- Stand of a small robot arm, holding its turning drive; 1,000 a year, splashed.
- Datum: turning axis at table level, x forward.
- Table: M10 at (±85, ±85); 8 mm pins at (60, 95), (-60, -95).
- Reducer: flange on z = 196, body 115 below, twelve M5 on 132.
- Seal ring: 186 across, spigot 160, top z = 232, six M4 on 174.
- Motor plate under z = 124: M6 at (-34, ±52), (-52, ±52). Motor 80 square, at x = -67, down to z = 24.
- Cable bracket under z = 26: M6 at (-18, ±74).
- Floor plate: 4 thick, radius 101, with a tail 100 wide back to x = -118 under the motor; six M4 on 190.
- Connector box and boards: rear face x = -124. Box: M5 at y ±58, z 40 and 156. Boards: M3 at y ±45, z 75 and 141, and at y ±15.5, z 164. Cables come in within y ±38, z 10 to 62.
- Overrun slider with tubes, same face: 117 x 20 x 22 at z = 205, 6 kN endwise; head stands out on top. Its cover: M4 at y ±65.5, z 197 and 215.
- Zero plug: 6 mm, top, x = -98.5.
- Loads: 650 N m tipping, 680 N m twist.

The stand is a closed pot with seats at several heights, so I cast it in A356 in sand, on its side, and have it delivered in T6. All machining comes from three directions: below, above and the rear.

The round wall runs from radius 94 to 107. A deck 20 mm thick carries the reducer, with the 115 and 160 mm seats machined from above in one setting, so that reducer and seal share one axis. The motor hangs from posts under that deck, and its screws are reached through the open bottom.

The foot is about 210 mm square and 18 mm thick at the bolts. Tipping acts over 190 mm from the far edge to two bolts: 650 / 0.19 / 2 is 1.7 kN each. The floor plate sits 1 mm up in its recess, so the stand rests on its machined foot and not on the plate.

The overrun track is milled into the thick rear wall, and its closed ends take the tubes' 6 kN directly.

CAD program (CadQuery, mm):

```python
"""Base."""

import math
import cadquery as cq


def polar(r, angle, x=0, y=0):
    return (x + r * math.cos(math.radians(angle)), y + r * math.sin(math.radians(angle)))


def circle_of(d, angles, start=0):
    """Points on a bolt circle: so many at even steps, or at the angles listed."""
    return [polar(d / 2, start + a) for a in ([360 * k / angles for k in range(angles)] if isinstance(angles, int) else angles)]


def both(*points):
    return [(x, s * y) for x, y in points for s in (1, -1)]


def flip(points):
    return [(x, -y) for x, y in points]


DRAFT, STOCK = 1.2, 2  # of castings, in degrees; for machining
FLAT_GAP = 0.4
PITCHES = {3: 0.5, 4: 0.7, 5: 0.8, 6: 1}
CLEARANCE = {10: 11}
GEAR_1_BODY, GEAR_1_DEPTH, GEAR_1_PCD, GEAR_1_N, GEAR_1_M = 115, 32.5, 132, 12, 5
BASE_R, BASE_H, BASE_ROOM_R, BASE_MOUTH_R = 107, 232, 94, 89
FOOT, FOOT_H, FOOT_FLAT_H = 105, 18, 100
FOOT_BOLTS, FOOT_PINS = both((85, 85), (-85, 85)), [(60, 95), (-60, -95)]  # four M10 and two pins of 8
HUMP_X, HUMP_Y, HUMP_H = -124, 72, 188
SEAT_1_Z, DECK_Z, MOTOR_1_Z, SEAT_1_T = 196, 176, 118, 6
SEAT_1_SCREWS, MOTOR_WELL = both((-34, 52), (-52, 52)), (HUMP_X + 11, -40, -44, 44, 6)
RING_D, RING_SPIGOT, RING_T, RING_SCREWS = 186, 160, 6, circle_of(174, 6, 30)  # seal carrier
FLOOR_R, FLOOR_T, FLOOR_SCREWS = 101, 4, circle_of(190, (25, 80, 135, -25, -80, -135))
FLOOR_RELIEF = 1  # the robot stands on its machined foot, not on the floor plate
FLOOR_TOP = FLOOR_RELIEF + FLOOR_T
FLOOR_PLAY = 0.5
BOX_SCREWS = [(s * 58, z) for s in (1, -1) for z in (40, 156)]
RDC_Z = 108
EDS_Z = 164
RDC_HOLES = both((45, 33), (-45, 33))
EDS_HOLES = [(15.5, 0), (-15.5, 0)]
CRUSH_TUBE = (10, 12, 50)
SLIDER = (50, 50, 22)
SHOE_H = 20
SHOE_T = 6
SLIDER_NECK = 17
STOP_1_Z, TRACK_Z, TRACK_SLOT, TRACK_PLAY = 224, 205, 43, 0.3
TRACK_X, TRACK_Y = HUMP_X + SLIDER[2] + 2 * TRACK_PLAY, SLIDER_NECK / 2 + CRUSH_TUBE[2] + TRACK_PLAY
STOP_COVER_SCREWS = [(s * 65.5, z) for s in (1, -1) for z in (-8, 10)]
CLIP_BRACKET_Z = 22
CLIP_BRACKET_T = 4
CLIP_BRACKET_SCREWS = both((-18, 74))
NOTCH_D = 6
NOTCH_L = 5
NOTCH_SEAT = (-98.5, 0)


def top(z, x=0, y=0):
    return cq.Plane((x, y, z), (1, 0, 0), (0, 0, 1))


def under(z, x=0, y=0):
    """Looks down; its y is the link's -y."""
    return cq.Plane((x, y, z), (1, 0, 0), (0, 0, -1))


def front(x, y=0, z=0):
    """Looks to +x; its x and y are the link's y and z."""
    return cq.Plane((x, y, z), (0, 1, 0), (1, 0, 0))


def rear(x, y=0, z=0):
    """Looks to -x; its x and y are the link's -y and z."""
    return cq.Plane((x, y, z), (0, -1, 0), (-1, 0, 0))


def outline(points, r=0):
    sketch = cq.Sketch().polygon([*points, points[0]])
    return sketch.vertices().fillet(r).reset() if r else sketch


def oblong(x0, x1, y0, y1, r=0):
    return outline([(x0, y0), (x1, y0), (x1, y1), (x0, y1)], r)


def slab(plane, sketch, z0, z1):
    return cq.Workplane(plane).workplane(offset=z0).placeSketch(sketch).extrude(z1 - z0)


def rod(plane, points, d, z0, z1):
    return cq.Workplane(plane).workplane(offset=z0).pushPoints(points).circle(d / 2).extrude(z1 - z0)


def spun(plane, points, profile):
    """Bodies of revolution from a profile of points (diameter, height)."""
    body = cq.Workplane("XZ").polyline([(d / 2, z) for d, z in profile]).close().revolve(360, (0, 0, 0), (0, 1, 0)).val()
    return cq.Workplane(plane).pushPoints(points).eachpoint(lambda loc: body.moved(loc), True)


def drafted(sketch, reach):
    """Drawn out to both sides of the parting plane y = 0, with draft; the sketch lies in x and z."""
    half = cq.Workplane("XY").placeSketch(sketch).extrude(reach, taper=DRAFT)
    return half.mirror("XY", union=True).rotate((0, 0, 0), (1, 0, 0), 90)


def bore(plane, d, depth, lead):
    """A round seat; lead is its chamfer."""
    return spun(plane, [(0, 0)], [(0, -depth), (d, -depth), (d, -lead), (d + 2 * lead, 0), (0, 0)])


def tap_drill(m, pitch):
    return round(m - pitch + 0.001, 1)


def tapped(plane, points, m, depth, through=False):
    """A thread at its major diameter; a blind one is drilled three pitches deeper."""
    pitch = PITCHES[m]
    core, floor = tap_drill(m, pitch), depth + 3 * pitch
    tip = [(0, -depth)] if through else [(0, -floor - 0.18 * core), (core, -floor), (core, -depth)]
    return spun(plane, points, [*tip, (m, -depth), (m, 0), (0, 0)])


def reamed(plane, points, d, depth):
    tip = [(0, -depth - 1 - 0.18 * (d - 0.2)), (d - 0.2, -depth - 1), (d - 0.2, -depth)]
    return spun(plane, points, [*tip, (d, -depth), (d, 0), (0, 0)])


# the casting's outside
foot = drafted(oblong(-FOOT - 1, FOOT + 1, -6, FOOT_H + 3.8), FOOT).intersect(
    slab(top(0), oblong(-FOOT - 2, FOOT + 2, -FOOT - 2, FOOT + 2, 20), -STOCK, 30)
)
rib = drafted(outline([(98, 92), (119, 112), (119, 200), (98, 220)], 6), 16).faces("<Y or >Y").edges().fillet(5)
outer = (
    rod(top(0), [(0, 0)], 2 * BASE_R, -STOCK, BASE_H + STOCK)
    .union(foot)
    .union(drafted(oblong(HUMP_X - STOCK - 1.5, -40, -12, HUMP_H + 3, 4), HUMP_Y))
    .union(drafted(oblong(HUMP_X - STOCK - 1.5, -60, HUMP_H - 8, STOP_1_Z, 3), HUMP_Y))  # holds the stop
    .union(rib)
)
for s in (1, -1):
    flat = outline([(s * FOOT, -10), (s * FOOT, FOOT_FLAT_H), (s * (FOOT + 6), FOOT_FLAT_H + 6), (s * (FOOT + 6), -10)])
    outer = outer.cut(slab(front(0), flat, -60, 60))

# the room inside
mouth, inside, deck, well = 2 * BASE_MOUTH_R, 2 * BASE_ROOM_R, GEAR_1_BODY - 2 * STOCK, RING_SPIGOT - 2 * STOCK
room = spun(top(0), [(0, 0)], [
    (0, -10), (mouth, -10), (mouth, 18), (inside, 28), (inside, DECK_Z - 8), (inside - 16, DECK_Z), (deck, DECK_Z),
    (deck, SEAT_1_Z + STOCK), (inside - 10, SEAT_1_Z + STOCK), (inside, SEAT_1_Z + 7), (inside, SEAT_1_Z + 12),
    (inside - 10, SEAT_1_Z + 17), (well, SEAT_1_Z + 17), (well, BASE_H + 10), (0, BASE_H + 10),
])
for s in (1, -1):  # posts of the motor seat
    room = room.cut(slab(top(0), oblong(-110, -27, *sorted((s * 45, s * 110)), 6), MOTOR_1_Z + SEAT_1_T + 3, DECK_Z + 1))
room = (
    room.cut(rod(top(MOTOR_1_Z + SEAT_1_T), SEAT_1_SCREWS, 13, -STOCK, 5))
    .union(slab(top(0), oblong(*MOTOR_WELL), -10, DECK_Z - 12))  # for the motor
    .union(slab(rear(HUMP_X), oblong(-38, 38, 10, 62, 8), -30, 12))  # cable window
)
for x, y in CLIP_BRACKET_SCREWS:  # ledges for the clips' bracket
    s = math.copysign(1, y)
    ledge = top(CLIP_BRACKET_Z + CLIP_BRACKET_T, x, y)
    room = room.cut(slab(ledge, oblong(-8, 8, *sorted((s * -8, s * 30)), 6), 3, 15)).cut(rod(ledge, [(0, 0)], 13, -STOCK, 5))

base = outer.cut(room)

# from below
base = (
    base.cut(slab(under(0), oblong(-135, 125, -110, 110), 0, 20))
    .cut(
        rod(top(0), [(0, 0)], 2 * (FLOOR_R + FLOOR_PLAY), 0, FLOOR_TOP + FLAT_GAP).union(
            slab(top(0), oblong(HUMP_X + 6 - FLOOR_PLAY, 0, -50 - FLOOR_PLAY, 50 + FLOOR_PLAY, 11), 0, FLOOR_TOP + FLAT_GAP)
        )
    )
    .cut(rod(under(MOTOR_1_Z + SEAT_1_T), SEAT_1_SCREWS, 16, 0, STOCK + 2))
    .cut(tapped(under(MOTOR_1_Z + SEAT_1_T), SEAT_1_SCREWS, 6, 12))
    .cut(rod(under(CLIP_BRACKET_Z + CLIP_BRACKET_T), CLIP_BRACKET_SCREWS, 16, 0, STOCK + 2))
    .cut(tapped(under(CLIP_BRACKET_Z + CLIP_BRACKET_T), CLIP_BRACKET_SCREWS, 6, 15, through=True))
    .cut(tapped(under(FLOOR_TOP + FLAT_GAP), FLOOR_SCREWS, 4, 9))
    .cut(rod(top(FOOT_H), circle_of(307, 4, 45), 90, 0, STOCK + 1))  # seats of the bolts' heads
    .cut(rod(top(0), FOOT_BOLTS, CLEARANCE[10], 0, FOOT_H + 3))
    .cut(reamed(under(0), flip(FOOT_PINS), 8, 10))
)

# from above
base = (
    base.cut(rod(top(BASE_H), [(0, 0)], 2 * BASE_R + 4, 0, STOCK + 2))
    .cut(rod(top(BASE_H), [(0, 0)], RING_D + 0.4, -RING_T, 0))
    .cut(bore(top(BASE_H - RING_T), RING_SPIGOT, BASE_H - RING_T - SEAT_1_Z, lead=0.5))
    .cut(bore(top(SEAT_1_Z), GEAR_1_BODY, GEAR_1_DEPTH + 1, lead=0.8))
    .cut(tapped(top(SEAT_1_Z), circle_of(GEAR_1_PCD, GEAR_1_N), GEAR_1_M, 11))
    .cut(tapped(top(BASE_H - RING_T), RING_SCREWS, 4, 8))
    .cut(reamed(top(BASE_H), [NOTCH_SEAT], NOTCH_D, NOTCH_L))
)

# rear face, and the stop
track = SHOE_H / 2 + TRACK_PLAY
base = (
    base.cut(slab(rear(HUMP_X), oblong(-HUMP_Y - 2, HUMP_Y + 2, -4, STOP_1_Z + 4), 0, STOCK + 2))
    .cut(tapped(rear(HUMP_X), BOX_SCREWS, 5, 10))
    .cut(tapped(rear(HUMP_X, 0, RDC_Z), RDC_HOLES, 3, 7))
    .cut(tapped(rear(HUMP_X, 0, EDS_Z), EDS_HOLES, 3, 7))
    .cut(slab(rear(TRACK_X - SHOE_T, 0, TRACK_Z), oblong(-TRACK_SLOT, TRACK_SLOT, -1, BASE_H - TRACK_Z + 5, 10.2), 0, TRACK_X - SHOE_T - HUMP_X))
)
for y0, y1, corner in ((2 - TRACK_Y, TRACK_Y - 2, 7.2), (-TRACK_Y, 14 - TRACK_Y, 4.2), (TRACK_Y - 14, TRACK_Y, 4.2)):  # the track, and the tubes' seats at its ends
    base = base.cut(slab(rear(TRACK_X, 0, TRACK_Z), oblong(y0, y1, -track, track, corner), 0, TRACK_X - HUMP_X))
base = base.cut(tapped(rear(HUMP_X, 0, TRACK_Z), STOP_COVER_SCREWS, 4, 10))

result = base
```
